A track unit's drive turns a corner through bevel gears. We need the case round them, greased and closed. Measure from the drive axle, and inboard from the unit's 6 mm side plate.

The plate has a 50 mm bore on the axle, four M4 threads on a 31.5 mm radius at 45°, and a 6 mm dowel hole 41 mm toward the motor and 26 mm off the centre line. The axle's 20 × 42 × 12 bearing ends flush with the plate's outboard face. The other bearing sits in a cap that closes the case 54 mm inboard, with a 54 mm spigot 3 mm long and the same four screw places.

The gear axes cross 28 mm inboard. The wheel is 50.2 mm across, 38 to 58 mm inboard. The pinion, 35.3 mm across, comes in a cartridge: 38 mm spigot, 10 mm long, flange face 50 mm from the axle, two M4 screws 23.5 mm above and below.

Belt tension pulls 1,000 N, 31 mm outboard of this bearing and 100.5 mm from the cap's. Stay within 70 mm of the axle.

Gear mesh and bearing line depend on seats that are square to each other, so the case is milled from one 6061-T6 block in three set-ups, with all seats bored.

The belt's pull loads the axle bearing most: 1,000 × 100.5 / 69.5 = 1,450 N. Its seat therefore runs through a spigot inside the side plate's 50 mm bore, and the plate takes the load directly. A 4 mm lip with a 37 mm bore backs the bearing; where the pinion's bore cuts into it, 3 mm are left.

The gear room is 54 mm across, which gives the wheel 1.9 mm all round and also takes the cap's spigot. The pinion's bore is 38 mm, so the 35.3 mm pinion goes in on its cartridge. The body is 72 mm high with a round outer end, leaving 9 mm beside the gear room.

Four 4.5 mm holes run the full 54 mm, so one set of long screws clamps cap, case and plate together. A blind reamed seat takes the dowel, which fixes the angle about the axle and so keeps the pinion in line with its motor.

The model, in FreeCAD:

```python
"""Gear case. The bevel pair's case, about the drive axle. Z runs outboard, with the side plate's inboard face at Z = 154; the motor lies toward -X."""

import FreeCAD as App
import Part
from FreeCAD import Vector
import math

DRIVE_X = 426
PITCH = {3: 0.5, 4: 0.7, 5: 0.8, 6: 1, 8: 1.25}  # ISO coarse threads
CLEAR = {3: 3.4, 4: 4.5, 5: 5.5, 6: 6.6, 8: 9}  # ISO 273 medium
SLIP = 0.04  # comes off every spigot and pin
LEAD_IN = 0.5
BEARINGS = {"6001": (12, 28, 8, 17.1), "6002": (15, 32, 9, 20.4), "6004": (20, 42, 12, 27), "6005": (25, 47, 12, 32), "6804": (20, 32, 7, 23.8)}  # ISO 15: bore, outside, width; inner ring
GRIP = 0.02  # N7: comes off every bearing seat in a housing
DOWEL_SEAT = 5.99
DOWEL_DEPTH = 11
INNER_Y, INNER_T = 154, 6
LANE_Y = 126  # where the gear axes cross
CASE_R = 36
CASE_Y = 100
CASE_X = DRIVE_X - 50
CASE_ROOM = (54, 144)  # diameter and floor
CASE_SPIGOT = 50
CASE_BOLT_R = 31.5
CASE_DOWEL = (-41, 26)
NECK_SPIGOT = 38
NECK_DEPTH = 32
NECK_BOLT_R = 23.5


def sind(a):
    return math.sin(math.radians(a))


def cosd(a):
    return math.cos(math.radians(a))


def circle_of(r, count, start=0):
    return [(r * cosd(start + 360 * k / count), r * sind(start + 360 * k / count)) for k in range(count)]


CASE_BOLTS = circle_of(CASE_BOLT_R, 4, 45)
NECK_BOLTS = circle_of(NECK_BOLT_R, 2)
AXLE_BEARING_Y = INNER_Y + INNER_T - BEARINGS["6004"][2]


def tapped(m, depth, point, way):
    """A blind tapped hole from point along way, with the drilled room under its thread."""
    core = m - PITCH[m]
    floor = depth + 2.5 * PITCH[m]
    thread = Part.makeCylinder(m / 2, depth, point, way)
    drilled = Part.makeCylinder(core / 2, floor, point, way)
    tip = Part.makeCone(core / 2, 0, 0.3 * core, point + way * floor, way)
    return thread.fuse(drilled).fuse(tip).removeSplitter()


def dowel_seat(point, way):
    """A blind reamed hole from point along way."""
    r = DOWEL_SEAT / 2
    floor = DOWEL_DEPTH + 0.5
    reamed = Part.makeCylinder(r, DOWEL_DEPTH, point, way)
    drilled = Part.makeCylinder(r - 0.1, floor, point, way)
    tip = Part.makeCone(r - 0.1, 0, 0.6 * (r - 0.1), point + way * floor, way)
    return reamed.fuse(drilled).fuse(tip).removeSplitter()


C = LEAD_IN
CASE_THREAD = 12
CASE_END = CASE_X - DRIVE_X  # the flat face toward the motor
CASE_CORNER = 3
OUTBOARD = INNER_Y + INNER_T

# The body: flat toward the motor, round about the axle
run = CASE_CORNER
mid = CASE_CORNER * (1 - cosd(45))
outline = Part.Wire([
    Part.Arc(Vector(CASE_END, -CASE_R + run, CASE_Y), Vector(CASE_END + mid, -CASE_R + mid, CASE_Y), Vector(CASE_END + run, -CASE_R, CASE_Y)).toShape(),
    Part.LineSegment(Vector(CASE_END + run, -CASE_R, CASE_Y), Vector(0, -CASE_R, CASE_Y)).toShape(),
    Part.Arc(Vector(0, -CASE_R, CASE_Y), Vector(CASE_R, 0, CASE_Y), Vector(0, CASE_R, CASE_Y)).toShape(),
    Part.LineSegment(Vector(0, CASE_R, CASE_Y), Vector(CASE_END + run, CASE_R, CASE_Y)).toShape(),
    Part.Arc(Vector(CASE_END + run, CASE_R, CASE_Y), Vector(CASE_END + mid, CASE_R - mid, CASE_Y), Vector(CASE_END, CASE_R - run, CASE_Y)).toShape(),
    Part.LineSegment(Vector(CASE_END, CASE_R - run, CASE_Y), Vector(CASE_END, -CASE_R + run, CASE_Y)).toShape(),
])
case = Part.Face(outline).extrude(Vector(0, 0, INNER_Y - CASE_Y))

# The spigot into the side plate
spigot_r = (CASE_SPIGOT - SLIP) / 2
case = case.fuse(Part.makeCylinder(spigot_r, INNER_T - C, Vector(0, 0, INNER_Y)))
case = case.fuse(Part.makeCone(spigot_r, spigot_r - C, C, Vector(0, 0, OUTBOARD - C)))
case = case.removeSplitter()

# The gear room, the shoulder and the axle bearing's seat
room_r = CASE_ROOM[0] / 2
seat_r = (42 - GRIP) / 2
for tool in (
    Part.makeCylinder(room_r, CASE_ROOM[1] - CASE_Y, Vector(0, 0, CASE_Y)),
    Part.makeCone(room_r + C, room_r, C, Vector(0, 0, CASE_Y)),
    Part.makeCylinder(37 / 2, AXLE_BEARING_Y - CASE_ROOM[1], Vector(0, 0, CASE_ROOM[1])),
    Part.makeCylinder(seat_r, OUTBOARD - AXLE_BEARING_Y, Vector(0, 0, AXLE_BEARING_Y)),
    Part.makeCone(seat_r, seat_r + C, C, Vector(0, 0, OUTBOARD - C)),
):
    case = case.cut(tool)

for x, y in CASE_BOLTS:
    case = case.cut(Part.makeCylinder(CLEAR[4] / 2, INNER_Y - CASE_Y, Vector(x, y, CASE_Y)))

# The neck's bore and its bolts
case = case.cut(Part.makeCylinder(NECK_SPIGOT / 2, NECK_DEPTH, Vector(CASE_END, 0, LANE_Y), Vector(1, 0, 0)))
for y, _ in NECK_BOLTS:
    case = case.cut(tapped(4, CASE_THREAD, Vector(CASE_END, y, LANE_Y), Vector(1, 0, 0)))

case = case.cut(dowel_seat(Vector(*CASE_DOWEL, INNER_Y), Vector(0, 0, -1)))

result = case.removeSplitter()
Part.show(result)
```
